Four of these carry the practice stand of a remote thread-testing machine and also serve as its sample stud holes; two machines a year need eight. With the floor as zero, each supports a steel flange plate that has a 56 mm hole, its underside at 103 mm and its top at 120 mm, and must end flush with that top; an uneven floor can leave two of them carrying the whole 110 kg, or 540 N each. An eddy current probe with a 42.2 mm pilot and a 47.6 mm shoe screws down an M48 x 5 thread from 120 to 25 mm and runs on to 5 mm above the floor. Its two coils lie 2.5 mm apart in height, and the instrument is set on three flaws in the thread's root, 0.5, 1 and 2 mm deep.

Leg and sample hole can be one turned piece, because the probe needs an open bore right down to the floor. Hollow bar in 304 suits that and resists rust when wiped down. But its flaws set the instrument rightly only for a flange of similar austenitic steel, because conductivity and permeability change the signal. Confirm the tested flange's steel before the bar is ordered; if it is carbon or low-alloy steel, the sleeve must be turned from that steel instead. The model does not yet name any steel.

An 80 mm body gives the plate a shoulder about 12 mm wide all round. At 540 N that is roughly 0.2 MPa, so the wall is ample. Above it, a 55.84 mm spigot fills the 56 mm hole, with 0.16 mm left for retaining compound, and ends at 120 mm.

The M48 x 5 thread is 48 mm across its roots. Below 25 mm the bore is 50 mm, where the 47.6 mm shoe must run free.

The flaws are 0.5 mm wide slots cut from inside with a 25 mm cutter, at heights of 105, 90 and 75 mm. The 15 mm spacing is three whole pitches, so each sits at the same place on the thread profile, and the coils meet one flaw at a time. That place must be the root, which is only about 0.6 mm wide. With the thread's start left to chance, all three could miss it by up to 2.5 mm, half a pitch, and land on a flank or crest. So the thread is cut first, and the sleeve is then turned until the middle of a root stands at 105.25 mm on the cutter's side, level with the middle of the top slot. The model shows the thread as a plain bore, so a comment beside the slots' sizes gives this order. Even beside the top slot, 3.4 mm of spigot wall remains.

The model, in build123d:

```python
"""Test sleeve."""

from build123d import *

flange_t = 17
stud_d = 48
leg_d, leg_h, leg_spigot = 80, 103, 56
flange_z = leg_h + flange_t
STANDING = (Align.CENTER, Align.CENTER, Align.MIN)


def half_section(outside, inside=None):
    """Half of a turned piece. Both sides run upward through (diameter, z, chamfer, radius); the last two may be left off."""
    corners = outside + (inside or [(0, outside[0][1]), (0, outside[-1][1])])[::-1]
    with BuildSketch(Plane.XZ) as section:
        Polygon(*[(c[0] / 2, c[1]) for c in corners], align=None)
        for d, z, *edge in corners:
            if edge:
                corner = section.vertices().sort_by_distance((d / 2, z, 0))[0]
                fillet(corner, edge[1]) if len(edge) > 1 else chamfer(corner, edge[0])
    return section.sketch


sleeve_thread_from = 25
# Flaws in the thread's root: height and depth. Cut them after the thread, with the middle of a root at 105.25 on +x, the cutter's side
notches, notch_w, notch_saw = [(105, 0.5), (90, 1), (75, 2)], 0.5, 25
test_sleeve_section = (
    [(leg_d, 0, 2), (leg_d, leg_h, 0.5), (leg_spigot - 0.16, leg_h), (leg_spigot - 0.16, flange_z, 0.5)],
    [(50, 0, 1), (50, sleeve_thread_from), (stud_d, sleeve_thread_from), (stud_d, flange_z, 0.5)])

with BuildPart() as sleeve:
    revolve(half_section(*test_sleeve_section), Axis.Z)
    with Locations(*[((stud_d - notch_saw) / 2 + depth, 0, z) for z, depth in notches]):
        Cylinder(notch_saw / 2, notch_w, align=STANDING, mode=Mode.SUBTRACT)

result = sleeve.part
```
